Finger and thumb turn this ring through two opposite windows in a microscope's lens body to change the magnification. Heights are from the windows' lower edge; the windows are 21 mm high and the body's bore is 40 mm. The ring drives a 31.96 mm barrel inside it through a set screw that enters a dimple, 3.1 mm across and 1 mm deep, 3 mm up. An M4 locking screw presses on the ring from the side, 2 mm below zero. A fixed M3 stop screw points inwards 7 mm below zero, to 16.8 mm from the axis, and must limit the turn to 240 degrees. Nine magnifications, 0.7 to 4.5 and 30 degrees apart, are read against a mark at the windows' upper edge; turning the ring anticlockwise, seen from above, raises them. The stop screw stands opposite the mark, and so does the dimple at 1.5, the fourth. Hands may push it against the stop with about 0.5 N m. 3,000 a year.

The ring fills the space between barrel and body: bored 32 mm, 38 mm outside, with 1 mm of air to the body all round. It reaches from 8.5 mm below the windows' edge to 20.5 mm above, so the fingers meet a closed surface and the locking screw has plain metal to press on.

Its lowest 4 mm are cut away except for one lug. The lug spans 120 degrees, less half the stop screw's width at each flank, which leaves exactly 240 degrees of turn. 0.5 N m loads it with under 30 N.

Nine ticks, 0.9 mm wide, 3.5 mm long and 0.3 mm deep, are milled at the top edge, next to the mark. The 3 mm wall takes an M3 set screw for the barrel's dimple. I turn it from 6061, mill lug and ticks, and anodise it.

The ticks are all alike, so without figures no magnification could be read. After anodising, 0.7, 0.9, 1.2, 1.5, 1.9, 2.4, 3, 3.7 and 4.5 are lasered beside them, 2.5 mm high, clockwise seen from above; 0.7 belongs to the tick a quarter turn clockwise of the set screw.

A smooth ring would give finger and thumb little to hold, so a straight knurl of 120 grooves, 0.4 mm deep, runs from 1 to 16 mm above the windows' lower edge, between the locking screw and the ticks. It is rolled before the ring is bored, so the 3 mm wall isn't squeezed out of round. Its band is first turned to 37.7 mm, so that the crests rise to 38 mm and keep the 1 mm of air.

CAD program (CadQuery, mm):

```python
"""Zoom ring, upright; z = 0 lies 45 mm above the windows' lower edge, and the mark is toward -Y."""

from math import cos, radians, sin
import cadquery as cq

MARK_W, MARK_L, MARK_DEPTH = 1, 3.5, 0.3
ZOOM_D = 38
ZOOM_TOP = -24.5
KNURL_LOW, KNURL_TOP, KNURL_W, KNURL_DEPTH, KNURLS = -44, -29, 0.9, 0.4, 120
ZOOM_LOW = -53.5
ZOOM_SCREW_Z = -42
LUG_H = 4
CAM_D = 32
POWERS, POWER_STEP, POSE = (0.7, 0.9, 1.2, 1.5, 1.9, 2.4, 3, 3.7, 4.5), 30, 3  # the scale, degrees a tick, the tick at the mark
ZOOM_TURNS = [(i - POSE) * POWER_STEP for i in range(len(POWERS))]
LUG_AT, LUG_HALF = 270 - (ZOOM_TURNS[0] + ZOOM_TURNS[-1]) / 2, 180 - (ZOOM_TURNS[-1] - ZOOM_TURNS[0]) / 2  # the lug that meets the stop screw


def polar(r, angle):
    return cq.Vector(r * cos(radians(angle)), r * sin(radians(angle)))


LUG_APEX = polar(1.5 / sin(radians(LUG_HALF)), LUG_AT)
LUG_FLANKS = [polar(1, LUG_AT + side * LUG_HALF) for side in (-1, 1)]
TICKS = [polar((ZOOM_D + MARK_W) / 2 - MARK_DEPTH, 270 - turn) for turn in ZOOM_TURNS]


def zoom_ring_blank():
    return (
        cq.Workplane("XY", origin=(0, 0, ZOOM_LOW))
        .circle(ZOOM_D / 2)
        .circle(CAM_D / 2)
        .extrude(ZOOM_TOP - ZOOM_LOW)
        .faces("<Z")
        .edges()
        .chamfer(0.3)
        .faces(">Z")
        .edges(cq.selectors.RadiusNthSelector(0))
        .chamfer(0.3)
    )


# each tick's figure, from POWERS, is lasered beside it after anodising
ticks = (
    cq.Workplane("XY", origin=(0, 0, ZOOM_TOP))
    .pushPoints(TICKS)
    .circle(MARK_W / 2)
    .extrude(-MARK_L)
)
screw_hole = cq.Workplane("XZ", origin=(0, 0, ZOOM_SCREW_Z)).circle(3 / 2).extrude(-ZOOM_D)

# straight knurl for finger and thumb, rolled before the ring is bored
knurl = (
    cq.Workplane("XY", origin=(0, 0, KNURL_LOW))
    .polarArray((ZOOM_D + KNURL_W) / 2 - KNURL_DEPTH, 0, 360, KNURLS)
    .polygon(4, KNURL_W)
    .extrude(KNURL_TOP - KNURL_LOW)
)

# the skirt is cut away but for the lug
lug = (
    cq.Workplane("XY", origin=(0, 0, ZOOM_LOW))
    .polyline([LUG_APEX.toTuple()[:2]] + [(LUG_APEX + flank * (2 * ZOOM_D)).toTuple()[:2] for flank in LUG_FLANKS])
    .close()
    .extrude(LUG_H)
)
skirt = cq.Workplane("XY", origin=(0, 0, ZOOM_LOW)).circle(ZOOM_D).extrude(LUG_H).cut(lug)

result = zoom_ring_blank().cut(ticks).cut(knurl).cut(screw_hole).cut(skirt)
```
